- Closes the rear of a vacuum servo motor over its resolver, and carries the signal lead's outlet. 300 a year.
- Datum: shaft axis, y up; z = 0 on the shield's rear face, z rearwards.
- Shield: spigot 54.96 diameter, 1.5 high; M3 threads at (-16.5, 26) and every quarter turn from there.
- The motor's outline is a cross, 60 over the flats and 40 wide, R4.5 in the corners. Keep to it.
- Inside: the turning shaft end reaches z = 22.3; loose wires lie out to 24.5 radius.
- On top, 30 above the axis: wires enter at z = 13.5 through a grommet (sleeve 6.9, brim 9.4 x 0.6). A cable block covers it, held by M2.5 screws at z = 13.7, 12.5 either side.
- Length up to 30.
- High vacuum, 180 °C bake-outs. Air must get out even with a wall behind; a 1 mm probe must not get in.

The cover must register on the spigot, clear a turning shaft and let air out. At 300 a year it is bored from 304 bar and milled to the cross outline, so there are no cast pores to hold gas.

It is 25.5 long. A 55 bore, 2.5 deep, fits the spigot, then widens to 56.4, which leaves 1.8 at the flats. The M3 heads sit in notches 5 deep at the rear. Their inner edge lies 27.6 from the axis and would break into that bore, so from z = 19.5 it narrows to 53 and leaves 1.1 of wall.

The end is 2.5 thick, dished by 1 in the middle, so the shaft end has 1.7 of air. A 0.8 vent stops the probe. It opens into a notch 1.5 deep that runs out to the side, so a wall can't shut it. The wire hole is 7, with a seat 9.6 x 0.7 that sinks the grommet's brim below the block.

The model, in build123d:

```python
"""Rear cover."""

import math
from collections import namedtuple
from build123d import *

FRAME = 60
HALF = FRAME / 2
LOBE = 20  # half width of a flat, out to the corner relief
RELIEF_R = 4.5  # clears the head of an M5 mounting screw
EDGE_R = 2
LEAD_IN = 0.5
TIE = (16.5, 26)  # the body screws stand in a pinwheel; the cover's in its mirror image
NOTCH_R = 3.2
CLEARANCE = {2.5: 2.9, 3: 3.4}
BODY_SCREW, SMALL_SCREW = 3, 2.5
FLANGE_T = 11.5
HOUSING_L = 84
X_HOUSING = FLANGE_T
X_SHIELD = X_HOUSING + HOUSING_L
SHIELD_T = 8
X_COVER = X_SHIELD + SHIELD_T
COVER_L, COVER_NOTCH_DEPTH = 25.5, 5
COVER_BORE, COVER_BORE_L, COVER_END_BORE, COVER_WALL = 55, 19.5, 53, 2.5
COVER_REGISTER_L, COVER_RAMP_L, COVER_ROOM_D = 2.5, 2, 56.4
COVER_DISH_D, COVER_DISH_DEPTH = 40, 1  # inside its end
VENT_NOTCH_W, VENT_NOTCH_DEPTH, VENT_AT = 9, 1.5, (-24, -5.5)
VENT_D = 0.8  # keeps out the 1 mm probe of IP40
BLOCK_SCREW_Y = 12.5
WIRE_HOLE_D = 7
GROMMET_SEAT_D = 9.6
GROMMET_SEAT_DEPTH = 0.7
Block = namedtuple("Block", "x length screw corner mouth heading hole earthed")  # the lead enters at mouth and runs along heading to the hole
SIGNAL_BLOCK = Block(X_COVER, 20.5, 13.7, 9.7, (3.8, 9.8), -45, 13.7, False)


def polar(r, angle):
    return r * math.cos(math.radians(angle)), r * math.sin(math.radians(angle))


def turned(point, angle):
    c, s = polar(1, angle)
    return point[0] * c - point[1] * s, point[0] * s + point[1] * c


QUARTERS = (0, 90, 180, 270)
COVER_HOLES = [turned((-TIE[0], TIE[1]), a) for a in QUARTERS]


def in_block(block, along, across=0):
    """A point of a block's plan, measured along its lead from the mouth."""
    x, y = turned((along, across), block.heading)
    return block.mouth[0] + x, block.mouth[1] + y


SIGNAL_HOLE = in_block(SIGNAL_BLOCK, SIGNAL_BLOCK.hole)


def half_section(points):
    """A closed outline of (radius, z) points, to be revolved about z."""
    with BuildSketch(Plane.XZ) as section:
        with BuildLine():
            Polyline(*points, close=True)
        make_face()
    return section.sketch


def frame_section(z=0):
    with BuildSketch(Plane.XY.offset(z)) as section:
        Rectangle(FRAME, 2 * LOBE)
        Rectangle(2 * LOBE, FRAME)
        fillet([v for v in section.vertices() if math.isclose(abs(v.X), abs(v.Y))], RELIEF_R)
        fillet([v for v in section.vertices() if math.isclose(max(abs(v.X), abs(v.Y)), HALF)], EDGE_R)
    return section.sketch


def corner_notches(z, hand):
    """Seats for four screw heads, open to the flat and to the corner relief. hand: 1 for the body screws, -1 for the cover's."""
    size = 4 * NOTCH_R + 2
    centre = (hand * (TIE[0] - NOTCH_R + size / 2), TIE[1] - NOTCH_R + size / 2)
    with BuildSketch(Plane.XY.offset(z)) as notches:
        with Locations(*[turned(centre, a) for a in QUARTERS]):
            RectangleRounded(size, size, NOTCH_R)
    return notches.sketch


def cover_inside():
    """Bored outline from the open end, which is z = 0: the register, the wider room behind it, and the end."""
    bore, room, end, dish, floor = COVER_BORE / 2, COVER_ROOM_D / 2, COVER_END_BORE / 2, COVER_DISH_D / 2, COVER_L - COVER_WALL
    return ([(bore + LEAD_IN, 0), (bore, LEAD_IN)],
            [(bore, COVER_REGISTER_L), (room, COVER_REGISTER_L + COVER_RAMP_L), (room, COVER_BORE_L)],
            [(end, COVER_BORE_L), (end, floor), (dish, floor), (dish, floor + COVER_DISH_DEPTH), (0, floor + COVER_DISH_DEPTH)])


block_z = SIGNAL_BLOCK.x - X_COVER
register, room, end = cover_inside()
with BuildPart() as cover:
    extrude(frame_section(), COVER_L)
    revolve(half_section([(0, 0), *register, *room, *end]), Axis.Z, mode=Mode.SUBTRACT)
    extrude(corner_notches(COVER_L, -1), -COVER_NOTCH_DEPTH, mode=Mode.SUBTRACT)
    with BuildSketch(Plane.XY.offset(COVER_L)):  # notch that keeps the vent open against a wall
        with Locations((-HALF, VENT_AT[1])):
            SlotCenterToCenter(2 * (HALF + VENT_AT[0] - VENT_NOTCH_W / 4), VENT_NOTCH_W)
    extrude(amount=-VENT_NOTCH_DEPTH, mode=Mode.SUBTRACT)
    with Locations(*COVER_HOLES):
        Hole(CLEARANCE[BODY_SCREW] / 2)
    with Locations(VENT_AT):
        Hole(VENT_D / 2)
    with Locations(Pos(SIGNAL_HOLE[1], HALF, block_z + SIGNAL_HOLE[0]) * Rot(X=-90)):
        CounterBoreHole(WIRE_HOLE_D / 2, GROMMET_SEAT_D / 2, GROMMET_SEAT_DEPTH, HALF / 2)
    with BuildSketch(Plane.XZ.offset(-HALF)):  # under the signal block
        with Locations(*[(side * BLOCK_SCREW_Y, block_z + SIGNAL_BLOCK.screw) for side in (1, -1)]):
            Circle(SMALL_SCREW / 2)
    extrude(amount=HALF / 2, mode=Mode.SUBTRACT)

result = cover.part
```
